I need the shaft that turns a rotary table's gear by hand. The gear has 36 right-hand helical teeth, normal module 1, 20 degrees, 36.13 mm pitch diameter, and must advance one tooth a turn; centres are 24.06 mm.

Along the shaft, from the table's axis outward: a 10 mm iron bearing bore from 16 to 54.7, whose inner end takes thrust; a dial with a 10 mm bore from 55.5 to 66; an M10 x 1 nut to 72.5; a handwheel with an 8 mm bore from 72.8 to 92.3, driven by an M3 set screw at 79.8.

The shaft goes in first, through a 17 mm housing bore whose axis is 1.25 mm below its own; the bearing follows over it. The table's underside is 7.5 mm above the shaft's axis. Tooth force along the shaft reaches 166 N. Oil and grease, hand speed, 1,500 a year.

The centres leave 12 mm for the worm's pitch diameter, so it is 14 outside and 9.5 at the root. It clears the table by 0.5 mm and just passes the housing's bore: 7 + 1.25 = 8.25 against 8.5 mm. The lead angle is 4.8 degrees, too flat for the gear to drive back.

Since the bearing slides on from outside, the worm is overhung, with a 14 mm shoulder at 16 for thrust. Bending there is mild: about 2.2 N m on the 9.4 mm relief is under 30 MPa.

The steel is 42CrMo4, turned and threaded, then nitrided so that the worm outlasts its gear, and the 9.97 mm journal is ground. Reliefs at the shoulder and before the M10 thread give the wheel and the threading tool room to run out. The 7.95 mm end has a flat 0.7 deep and 8 long, so the set screw drives positively.

The model, in build123d:

```python
"""Worm shaft."""

from math import asin, cos, degrees, pi, radians, sin, tan
from build123d import *

RUN = 0.05
CLOSE = 0.03


def polar(r, angle, centre=(0, 0)):
    return centre[0] + r * cos(radians(angle)), centre[1] + r * sin(radians(angle))


STUD_LEAD = 0.6
PAD = 43
MODULE = 1
PRESSURE = 20
WORM_PD = 12
HELIX = degrees(asin(MODULE / WORM_PD))
LEAD = pi * MODULE / cos(radians(HELIX))
WORM_D = WORM_PD + 2 * MODULE
WORM_ROOT = WORM_PD - 2.5 * MODULE
WORM_GAP = LEAD / 2 - 2.5 * MODULE * tan(radians(PRESSURE))  # width of the groove's floor
WORM_FROM, WORM_TO, WORM_EDGE, NECK_D, NECK_TO, SHOULDER = -8, 8, 1.5, 9.2, 13, 16
JOURNAL_D, STUB_D, FLAT_DEEP, FLAT_L = 10, 8, 0.7, 8
DIAL_L = 10.5
SLEEVE_END, END_PLAY = PAD + 12.5, 0.02  # the collar is an M10 x 1 nut, which sets the end play
DIAL_AT = SLEEVE_END + END_PLAY
COLLAR_L = 6.5
COLLAR_AT = DIAL_AT + DIAL_L
SHAFT_RELIEF, JOURNAL_RELIEF = (8.5, COLLAR_AT - 2, COLLAR_AT), (9.4, SHOULDER, SHOULDER + 2)  # for thread and grinding wheel
HAND_T = 7
HAND_HUB_L = 12.5
HAND_AT = COLLAR_AT + COLLAR_L + 0.3
HAND_SCREW = 7
SHAFT_END = HAND_AT + HAND_HUB_L + HAND_T - 0.5
UP = (Align.CENTER, Align.CENTER, Align.MIN)
CUT = Mode.SUBTRACT


def rod(d, z0, z1, mode=Mode.ADD):
    with Locations((0, 0, z0)):
        Cylinder(d / 2, z1 - z0, align=UP, mode=mode)


def groove(d, z0, z1):
    rod(2 * d, z0, z1, CUT)
    rod(d, z0, z1)


def rims(builder, *circles):
    """The round edges about the z axis, by diameter and height."""
    return [e for e in builder.edges().filter_by(GeomType.CIRCLE)
            if any(abs(2 * e.radius - d) + (e.arc_center - Vector(0, 0, z)).length < 1e-3 for d, z in circles)]


def radial(r, angle, z):
    return Plane((*polar(r, angle), z), (0, 0, 1), polar(1, angle))


flare = (WORM_D + 0.2 - WORM_ROOT) / 2 * tan(radians(PRESSURE))
with BuildSketch(Plane.XZ) as gap:
    Polygon((WORM_ROOT / 2, -WORM_GAP / 2), (WORM_D / 2 + 0.1, -WORM_GAP / 2 - flare),
            (WORM_D / 2 + 0.1, WORM_GAP / 2 + flare), (WORM_ROOT / 2, WORM_GAP / 2), align=None)
turn = Solid.sweep(gap.sketch.face(), Wire([Edge.make_helix(LEAD, LEAD, WORM_PD / 2)]), is_frenet=True)
with BuildPart() as shaft:
    rod(WORM_D, WORM_FROM, WORM_TO)
    chamfer(shaft.edges().filter_by(GeomType.CIRCLE).sort_by(Axis.Z)[0], WORM_EDGE)
    for k in range(-3, 3):
        add(turn.moved(Pos(Z=k * LEAD)), mode=CUT)
    rod(NECK_D, WORM_TO, NECK_TO)
    rod(WORM_D, NECK_TO, SHOULDER)
    rod(JOURNAL_D - CLOSE, SHOULDER, COLLAR_AT)
    rod(JOURNAL_D, COLLAR_AT, HAND_AT)
    groove(*SHAFT_RELIEF)
    groove(*JOURNAL_RELIEF)
    rod(STUB_D - RUN, HAND_AT, SHAFT_END)
    chamfer(rims(shaft, (JOURNAL_D, HAND_AT), (STUB_D - RUN, SHAFT_END)), STUD_LEAD)
    with Locations(radial(STUB_D / 2 - FLAT_DEEP, 0, HAND_AT + HAND_SCREW)):
        Box(FLAT_L, STUB_D, 1, align=UP, mode=CUT)

result = shaft.part
```
